A toy robot's upper arm is split on a plane that contains its shoulder lift axis; you have the outer half. Measure down the arm from that axis (mm).

At the shoulder the pod has a post along the axis, which widens from 4.6 to 4.8 at its shoulder, and 9.0 between that shoulder and a rubber ring. Below, the arm leaves through a slot 9.4 wide, whose ends, the lift stops, are shaped for a neck 14.4 across the two halves, with round edges. The pod's inside clears a radius of 9.5.

At the elbow, 34 down, a post stands square to the seam, 4.8 thick on your side. The forearm's ears leave 3.75 on your side of the seam and have a radius of 7.2. The forearm bends forward by 60° and stops on the arm at either end: its own edge runs out from the post level at the back and slopes down by 30° in front.

The inner half has a socket 4.8 wide and 1.0 deep at 22.4 down, and brings a 2.3 × 8 tapping screw through it, which reaches 5.5 past the seam. A child may load the fist, 83 down, with 20 N at a lift stop, and one half may have to bear it alone. Make 100,000 a year.

The neck just below the pod decides this part. At the stop it sees 20 N × 72 mm = 1.4 N m, in a half only 7.2 mm deep. A plain 1.5 mm shell would be too weak there, and a solid neck would sink and cool slowly.

So three webs run through the neck, the middle one 2.0 mm thick and the outer two, merged with the side walls, about 2.25, with slits of 1.15 mm between. Together they are 6.5 mm wide: 1400 / (6.5 × 7.2² / 6) = 25 MPa, or about 30 with the rounded crown. ABS yields near 40. The webs run on into the cuff, so the load does not end at a step. There they are about 2.1 mm thick on a 1.5 mm skin, so sink lines will form on the cuff's outer face; a fine texture on that face of the mould makes them less visible.

Above is half of the 9 mm disc, bored for the post. Below, a tongue of radius 6.6 mm turns between the ears, and the cuff's front edge slopes by 30° to meet the forearm at full bend. A post takes the screw. It is injection moulded and opens off the seam.

CAD program (build123d, mm):

```python
"""Right upper arm outer. Y runs up the arm from the lift axis, so places down the arm are negative; X runs to the rear.
The half is drawn above its seam, Z = 0, and mirrored to below it at the end."""

import math
from bisect import bisect
from functools import cache
from itertools import accumulate
from build123d import *

ARC = "arc"


def polar(at, radius, degrees):
    return (at[0] + radius * math.cos(math.radians(degrees)), at[1] + radius * math.sin(math.radians(degrees)))


def flipped(points):
    return [(-x, *rest) for x, *rest in reversed(points)]


def pair(points):
    return [points, flipped(points)]


def rectangle(x0, y0, x1, y1, radius=0):
    return [(x, y, radius) for x, y in ((x0, y0), (x1, y0), (x1, y1), (x0, y1))]


def circle(at, d):
    return [(*polar(at, d / 2, 10 + 90 * k), *([ARC] if k % 2 else [])) for k in range(4)]


def centred(*rows):
    """Rows of a symmetric form from (place, half width, depth, fullness)."""
    return tuple((place, -half, half, depth, fullness) for place, half, depth, fullness in rows)


WALL = 1.5
DRAFT = 1.2
INNER_DRAFT = 0.6
PLAY = 0.2
PILOT_D, CLEAR_D, COUNTERBORE_D, PILOT_MOST = 1.8, 2.6, 4.7, 20
POST_D, SHOULDER_D, WELL_D, SPIGOT, WELL_FLOOR = 4.6, 6.6, 7.0, 1.0, 1.5
DISC_R, DISC_T, ARM_NECK_W, ARM_NECK_T = 8.5, 9, 14.4, 8.8
CUFF = centred((-35, 10.8, 9.5, 3), (-28, 10.9, 10.1, 3), (-21, 10.8, 10.3, 3), (-17.4, 10.6, 10.2, 3), (-15.9, 9.9, 9.6, 3), (-14.8, 8.6, 8.3, 3))
CUFF_TOP, CUFF_SCREW = -15.3, (0, -22.4)
CUFF_FLAT = [(-9.8, -14), (-13, -14), (-13, -25), (-11, -25)]
CUFF_RIB_END = -27
NECK_WEB_T, NECK_SLIT, NECK_WEB_TOP = 2, 1.15, -2.8  # 20 N at the fist stress one half of the neck to 30 MPa
ELBOW = (0, -34)
ELBOW_BEND = 60
ELBOW_EAR_R = 7.2
ELBOW_TONGUE_R = 6.6
ELBOW_TONGUE_T = 7.5


def shifted(points, by, closed=True):
    """The points moved to the right of their way, square to it; corners are mitred."""
    spots, count = [Vector(*p[:2]) for p in points], len(points)

    def way(k, step):
        a, b = spots[k], spots[(k + step) % count]
        ahead = (b - a).normalized()
        if points[k][2:] == (ARC,):
            c = spots[(k - step) % count]
        elif points[(k + step) % count][2:] == (ARC,):
            c = spots[(k + 2 * step) % count]
        else:
            return ahead * step
        tangent = ((b - a) / (b - a).length ** 2 - (c - a) / (c - a).length ** 2).normalized()
        return tangent * step

    out = []
    for k, point in enumerate(points):
        before = way(k, -1 if closed or k else 1)
        after = way(k, 1 if closed or k < count - 1 else -1)
        mitre = (before + after) * (by / (1 + before.dot(after)))
        extra = point[2:]
        if extra and extra != (ARC,) and extra[0]:
            extra = (max(extra[0] + math.copysign(1, before.cross(after).Z) * by, 0.1),)
        out.append((point[0] + mitre.Y, point[1] - mitre.X, *extra))
    return out


def grown(points, by):
    area = sum(a[0] * b[1] - b[0] * a[1] for a, b in zip(points, [*points[1:], points[0]]))
    return shifted(points if area > 0 else points[::-1], by)


def outline(points, z=0.0):
    spots, count, chain = [Vector(*p[:2], z) for p in points], len(points), []
    for k, (point, spot) in enumerate(zip(points, spots)):
        if len(point) == 2 or point[2] in (ARC, 0):
            chain.append((spot, point[2:] == (ARC,)))
            continue
        back, on = (spots[k - 1] - spot).normalized(), (spots[(k + 1) % count] - spot).normalized()
        half = math.acos(back.dot(on)) / 2
        reach, sag = point[2] / math.tan(half), point[2] / math.sin(half) - point[2]
        chain += [(spot + back * reach, False), (spot + (back + on).normalized() * sag, True), (spot + on * reach, False)]
    edges = []
    for k, (spot, midway) in enumerate(chain):
        (following, bent), (last, _) = chain[(k + 1) % len(chain)], chain[(k + 2) % len(chain)]
        if not midway:
            edges.append(Edge.make_three_point_arc(spot, following, last) if bent else Edge.make_line(spot, following))
    return Wire(edges)


def prism(points, z0=-2.0, z1=40.0, draft=DRAFT, true_at=0.0, bevel=0.0):
    """An outline drawn out from z0 to z1. It has its sizes at z = true_at, narrows with Z by the draft, and may end in a bevel."""
    slope = math.tan(math.radians(draft))
    if not draft:
        return Solid.extrude(Face(outline(grown(points, 0), z0)), (0, 0, z1 - z0))
    levels = [(z0, 0), (z1 - bevel, 0), (z1 - 0.3 * bevel, 0.3 * bevel), (z1, bevel)] if bevel else [(z0, 0), (z1, 0)]
    return Solid.make_loft([outline(grown(points, (true_at - z) * slope - less), z) for z, less in levels], ruled=True)


def round_bar(at, d, z0, z1, draft=0.0):
    """A pin of diameter d at z0, which widens toward z1 by the draft."""
    plane, length = Plane((*at, z0), z_dir=(0, 0, z1 - z0)), abs(z1 - z0)
    return Solid.make_cone(d / 2, d / 2 + length * math.tan(math.radians(draft)), length, plane) if draft else Solid.make_cylinder(d / 2, length, plane)


def lathe(profile, axis=Axis.Z):
    """A turned form from (radius, place) points along an axis."""
    side = Vector(0, 0, -1) if abs(axis.direction.Z) < 0.5 else Vector(1, 0, 0)
    plane = Plane(axis.position, x_dir=side, z_dir=side.cross(axis.direction))
    return Solid.revolve(plane * Face(outline(profile)), 360, axis)


def evenly(rows, count):
    """Rows at even steps, on curves that pass through the given ones without overshoot."""
    steps = [math.hypot(b[0] - a[0], max(abs(v - u) for u, v in zip(a[1:4], b[1:4]))) for a, b in zip(rows, rows[1:])]
    rates = [[(v - u) / h for u, v in zip(a, b)] for a, b, h in zip(rows, rows[1:], steps)]
    slopes = [rates[0], *([2 * p * q / (p + q) if p * q > 0 else 0 for p, q in zip(a, b)] for a, b in zip(rates, rates[1:])), rates[-1]]
    marks, out = [0, *accumulate(steps)], []
    for i in range(count):
        k = min(bisect(marks, s := marks[-1] * i / (count - 1)), len(steps)) - 1
        t, h = (s - marks[k]) / steps[k], steps[k]
        out.append([(1 + 2 * t) * (1 - t) ** 2 * a + t * (1 - t) ** 2 * h * p + t * t * (3 - 2 * t) * b + t * t * (t - 1) * h * q for a, b, p, q in zip(rows[k], rows[k + 1], slopes[k], slopes[k + 1])])
    return out


def arch(place, x0, x1, depth, fullness, lean, along, sink=0.3, spans=14):
    """One section: an arch over the seam, whose legs lean in by the draft."""
    turns = [k * math.pi / 200 for k in range(201)]
    powers = [2 / fullness[-1 if t < math.pi / 2 else 0] for t in turns]
    fine = [(math.copysign(abs(math.cos(t)) ** p, math.cos(t)), math.sin(t) ** p if 0 < k < 200 else 0) for k, (t, p) in enumerate(zip(turns, powers))]
    run = [0, *accumulate(math.dist(a, b) for a, b in zip(fine, fine[1:]))]
    marks = [(min(bisect(run, s := run[-1] * k / spans), 200) - 1, s) for k in range(spans + 1)]
    unit = [[a + (b - a) * (s - run[i]) / (run[i + 1] - run[i]) for a, b in zip(fine[i], fine[i + 1])] for i, s in marks]
    half, high = (x1 - x0) / 2, depth + sink
    lean = min(lean * high, 0.5 * half)
    space = lambda across, at, z: Vector(across, at, z) if along == "Y" else Vector(at, across, z)
    points = [space(x0 + half + (half - lean * v) * u, place, high * v - sink) for u, v in unit]
    legs = [space(-lean, 0, way * high) * (run[-1] / spans) for way in (1, -1)]
    return Edge.make_spline(points, legs, parameters=list(range(spans + 1)), scale=False)


@cache
def form(rows, inset=0.0, along="Y", count=22):
    """A sculpted half body through its rows, less a layer of that thickness."""
    rows, arches = evenly(rows, count), []
    for k, (place, x0, x1, depth, *fullness) in enumerate(rows):
        a, b = rows[max(k - 1, 0)], rows[min(k + 1, count - 1)]
        rates = [way * (b[i] - a[i]) / (b[0] - a[0]) for i, way in ((1, -1), (2, 1), (3, 1))]
        steepest = max(rates, key=abs)
        slide = inset * steepest / math.hypot(1, steepest)
        less = [inset * math.hypot(1, rate) - rate * slide for rate in rates]
        lean = math.tan(math.radians(DRAFT)) * min(math.hypot(1, max(map(abs, rates[:2]))), 6)
        arches.append(arch(place + slide, x0 + less[0], x1 - less[1], depth - less[2], fullness, lean, along))
    top = Shell.make_loft([Wire([edge]) for edge in arches]).faces()[0]
    ends = [edge for edge in top.edges() if (edge @ 0.5).Z > 0]
    chords = [Edge.make_line(edge @ 0, edge @ 1) for edge in ends]
    base = Face(Wire([*chords, *(edge for edge in top.edges() if (edge @ 0.5).Z < 0)]))
    return Solid(Shell([top, base, *(Face(Wire([edge, chord])) for edge, chord in zip(ends, chords))])).fix()


def trimmed(body, points, by=0.0):
    """What lies of a form inside a side outline, less a layer of that thickness."""
    return body.intersect(prism(grown(points, -by))).solids()[0]


def close_seam(at=0.0):
    """The core's face, on which the rim of the shell is formed."""
    add(Solid.make_box(200, 460, 20, Plane((-100, -140, at - 20))))


def ribs(*outlines, start=0.0, end=40.0):
    add([prism(points, start, end, -INNER_DRAFT, start) for points in outlines], mode=Mode.SUBTRACT)


def spigots(places, reach=SPIGOT, d=POST_D):
    """Stock in the skin for posts that reach across the seam."""
    add([round_bar(at, d + 1, -reach - 1, -0.1) for at in places])


def posts(places, tip=-SPIGOT, d=POST_D, shoulder=None):
    """Screw posts, cored from the tip, with a lead-in; a pivot post has a shoulder behind its journal."""
    top, bore = tip + 40, PILOT_D / 2
    flank = [(d / 2 + 0.42, top)] if shoulder is None else [(d / 2 + (shoulder - tip) / 100, shoulder), (SHOULDER_D / 2, shoulder), (SHOULDER_D / 2 + 0.42, top)]
    profile = [(bore + 0.2, tip), (d / 2 - 0.3, tip), (d / 2, tip + 0.3), *flank, (0, top), (0, tip + PILOT_MOST), (bore - 0.16, tip + PILOT_MOST), (bore + 0.03, tip + 0.3)]
    add([Pos(*at) * lathe(profile) for at in places], mode=Mode.SUBTRACT)


def wells(places, foot=0.0, d=WELL_D):
    """Bosses round the screws' counterbores, each with a socket for the tip of the post."""
    socket, outer = (POST_D + PLAY) / 2, d / 2
    profile = [(socket, foot), (outer, foot), (outer + 0.45, foot + 40), (0, foot + 40), (0, foot + SPIGOT), (socket, foot + SPIGOT)]
    add([Pos(*at) * lathe(profile) for at in places], mode=Mode.SUBTRACT)


def counterbores(places, foot=0.0):
    seat = foot + SPIGOT + WELL_FLOOR
    profile = [(0, foot + 0.5), (CLEAR_D / 2, foot + 0.5), (CLEAR_D / 2, seat), (COUNTERBORE_D / 2, seat), (COUNTERBORE_D / 2 + 0.42, seat + 40), (0, seat + 40)]
    add([Pos(*at) * lathe(profile) for at in places], mode=Mode.SUBTRACT)


@cache
def shell(design):
    skin, room = design()
    with BuildPart() as piece:
        add(skin)
        add(room, mode=Mode.SUBTRACT)
    return piece.part


def elbow_side(far, front_angle):
    """A side outline whose edges run out from the elbow's axis: they are its stops."""
    return [(-14, far), (-14, ELBOW[1] + 14 * math.tan(math.radians(front_angle))), ELBOW, (14, ELBOW[1]), (14, far)]


def shoulder_disc(inset):
    """The disc that turns in the pod, and the neck that leads down from it to the cuff."""
    t, neck_t, neck_w = DISC_T / 2 - inset, ARM_NECK_T / 2 - inset, ARM_NECK_W / 2 - inset
    add(lathe([(0, -t), (DISC_R - DISC_T / 2, -t), (DISC_R - inset, 0, ARC), (DISC_R - DISC_T / 2, t), (0, t)], Axis.X))
    section = [(-neck_t, -1), (neck_t, -1), (neck_t, neck_w - neck_t), (0, neck_w, ARC), (-neck_t, neck_w - neck_t)]
    add(Solid.extrude(Plane.XZ * Face(outline(section)), (0, CUFF_TOP - 2.5, 0)))


def upper_arm(outer):
    """At a lift stop one half bears the load alone, so three full-depth webs run from the eye through its neck and on into the cuff."""
    side, t = elbow_side(CUFF_TOP, ELBOW_BEND / 2), ELBOW_TONGUE_T / 2
    with BuildPart() as skin:
        add(trimmed(form(CUFF, count=12), side))
        add(prism(CUFF_FLAT, draft=-DRAFT), mode=Mode.SUBTRACT)
        add(round_bar(ELBOW, 2 * ELBOW_EAR_R + 0.5, t - 0.2, 12, DRAFT), mode=Mode.SUBTRACT)
        add(prism(circle(ELBOW, 2 * ELBOW_TONGUE_R), -2, t))
        shoulder_disc(0)
        add(round_bar(ELBOW, POST_D + 0.35, 1, t + 1), mode=Mode.SUBTRACT)
        if outer:
            spigots([CUFF_SCREW])
        else:
            counterbores([CUFF_SCREW])
    with BuildPart() as room:
        add(trimmed(form(CUFF, WALL, count=12), side, WALL))
        add(round_bar(ELBOW, 2 * ELBOW_EAR_R + 2.9, t - WALL - 0.1, 12, DRAFT), mode=Mode.SUBTRACT)
        add(prism(circle(ELBOW, 2 * (ELBOW_TONGUE_R - WALL)), -2, t - WALL))
        shoulder_disc(WALL)
        add(Solid.make_cylinder(POST_D / 2 + 0.18, DISC_T + 2, Plane((-DISC_T / 2 - 1, 0, 0), z_dir=(1, 0, 0))))
        close_seam()
        (posts if outer else wells)([CUFF_SCREW])
        ribs(*pair(rectangle(NECK_WEB_T / 2 + NECK_SLIT, CUFF_RIB_END, ARM_NECK_T / 2 - 0.3, NECK_WEB_TOP)), rectangle(-NECK_WEB_T / 2, CUFF_SCREW[1] + 1.5, NECK_WEB_T / 2, NECK_WEB_TOP), start=0.05)
        if not outer:
            add(round_bar(CUFF_SCREW, POST_D + PLAY, -1, SPIGOT))
    return skin.part, room.part


def upper_arm_outer():
    return upper_arm(True)


shape = shell(upper_arm_outer)

with BuildPart() as piece:
    mirror(shape, about=Plane.XY)

result = piece.part
```
